This hollow shaft takes the tilt drive through the neck of a robot's wrist. Positions are in mm behind the wrist centre.

A spur gear, its bore ground to 44.96 mm for a press fit, drives it at 390 to 405. A bevel gear with a 42 mm bore takes the drive off at 30 to 50, with a 0.5 mm shim behind it. Both have 6 mm keyways. Bearings carry the shaft at 408 to 415 (40 x 52 x 7) and 131 to 150 (45 x 85 x 19). A 48 mm lip seal rubs on it at 216 to 226. Between 231 and 387 it passes through a 50 mm bore.

A separate 20 mm shaft runs inside it, with a 20 x 32 x 7 bearing at 33 to 40 and a 20 x 32 x 7 seal at 358 to 365. A 30 mm coupling sleeve sits on the inner shaft's rear end, at 369 to 421. Peak torque is 90 Nm at up to 1670 rpm, in gear oil. Forty a year.

Everything sits on one line, so the tube is turned from thick-walled C45 and its seats are ground true to each other.

The body is 48 mm across, which leaves 1 mm all round in the 50 mm bore. From there, but for one collar, the outside steps down toward both ends: 45 for the spur gear and the large bearing, 40 and 42 at the tips. Each part slides on from its own end and stops on a shoulder. The large bearing's is a collar 52 mm across, from 150 to 155. The 48 mm body alone, less a 0.5 mm chamfer, would stand only 1 mm high there, and the ring's corner is rounded by at least 1.1; the collar stands 3. It doesn't pass the 50 mm bore, so the tube goes into that bore rear end first.

The bore is 28 mm, 4 clear of the inner shaft, and opens to 32 at the rear for the seal and the coupling sleeve, which it clears by 1. The front recess is 32.03, which leaves a film for the compound that holds the inner bearing.

Torque is no problem: the 42/32 nose sees about 9 MPa before the keyseat's notch effect. The thin spot is the front keyseat, which leaves 1.5 mm of wall over the bearing recess. The lip seal gets its own ground band, 47.85 mm across. At 1670 rpm the band runs at 4.2 m/s, where the lip would wear a groove into soft C45, so it is induction-hardened to at least 55 HRC, about 1 mm deep. That is done before the band and the seats are ground, so that the grinding takes out what the heat has bent.

The part in CadQuery (millimetres):

```python
"""Drive tube of A5, the tilt axis. z runs forward from the wrist centre, so places behind it are negative."""

import cadquery as cq

LEAD_IN = 0.5
BEARING_FIT = 0.01
PRESS = 0.02
GEAR_CASE_X = -408
WHEEL_X, WHEEL_W = -405, 15
TUBE_BEARING = (45, 85, 19)
TUBE_BEARING_X = -150
TUBE_SEAL = (48, 85, 10)
TUBE_SEAL_X = -226
CORE_SEAL = (20, 32, 7)
CORE_SEAL_X = -365
SLIM_BEARING = (20, 32, 7)
TUBE_END_BEARING = (40, 52, 7)
SHIM_T = 0.5
BIG_MITRE_BORE, BIG_MITRE_END = 42, 50


def stepped(start, *steps, inside=False):
    """The profile (radius, z) of diameters that each run up to a z, with the edges broken."""
    way, points = -1 if inside else 1, []
    for k, (d, end) in enumerate(steps):
        first = k == 0 or way * (d - steps[k - 1][0]) > 2.2 * LEAD_IN
        last = k == len(steps) - 1 or way * (d - steps[k + 1][0]) > 2.2 * LEAD_IN
        points += [(d / 2 - way * LEAD_IN, start), (d / 2, start + LEAD_IN)] if first else [(d / 2, start)]
        points += [(d / 2, end - LEAD_IN), (d / 2 - way * LEAD_IN, end)] if last else [(d / 2, end)]
        start = end
    return points


KEY_WIDTH, KEY_LENGTH, KEY_SUNK = 6, 14, 3.5  # DIN 6885 A

WHEEL_BORE = TUBE_BEARING[0]
TUBE_SPAN, TUBE_D, TUBE_BORE, NOSE_PLAY = (GEAR_CASE_X - TUBE_END_BEARING[2], -33), 48, 28, 0.03
TUBE_COLLAR = (52, 5)  # diameter and width; the large bearing's shoulder, higher than its ring's rounded corner
OUTSIDE = stepped(
    TUBE_SPAN[0],
    (TUBE_END_BEARING[0] + BEARING_FIT, GEAR_CASE_X),
    (WHEEL_BORE, WHEEL_X + WHEEL_W),
    (TUBE_D, TUBE_BEARING_X - TUBE_COLLAR[1]),
    (TUBE_COLLAR[0], TUBE_BEARING_X),
    (TUBE_BEARING[0] + BEARING_FIT, -BIG_MITRE_END - SHIM_T),
    (BIG_MITRE_BORE + PRESS, TUBE_SPAN[1]),
)
INSIDE = stepped(
    TUBE_SPAN[0],
    (CORE_SEAL[1], CORE_SEAL_X + CORE_SEAL[2]),
    (TUBE_BORE, TUBE_SPAN[1] - SLIM_BEARING[2]),
    (SLIM_BEARING[1] + NOSE_PLAY, TUBE_SPAN[1]),
    inside=True,
)
TUBE_SEAL_LAND = (TUBE_D - 0.15, TUBE_SEAL_X - 4, TUBE_SEAL_X + TUBE_SEAL[2] + 4)  # induction-hardened to 55 HRC, then plunge-ground, h11
TUBE_KEYS = ((WHEEL_BORE, WHEEL_X + WHEEL_W / 2 - 1), (BIG_MITRE_BORE, 8 - BIG_MITRE_END))  # shaft diameter, z

tube = (
    cq.Workplane("XZ")
    .polyline(OUTSIDE + INSIDE[::-1])
    .close()
    .revolve(360, (0, 0, 0), (0, 1, 0))
)

land_d, land_start, land_end = TUBE_SEAL_LAND
tube = tube.cut(
    cq.Workplane("XY", origin=(0, 0, land_start))
    .circle((TUBE_D + 1) / 2)
    .circle(land_d / 2)
    .extrude(land_end - land_start)
)

# Keyseats on the +x side
for d, z in TUBE_KEYS:
    seat = cq.Plane(origin=(d / 2 - KEY_SUNK, 0, z), xDir=(0, 0, 1), normal=(1, 0, 0))
    tube = tube.cut(cq.Workplane(seat).slot2D(KEY_LENGTH, KEY_WIDTH).extrude(20))

result = tube
```
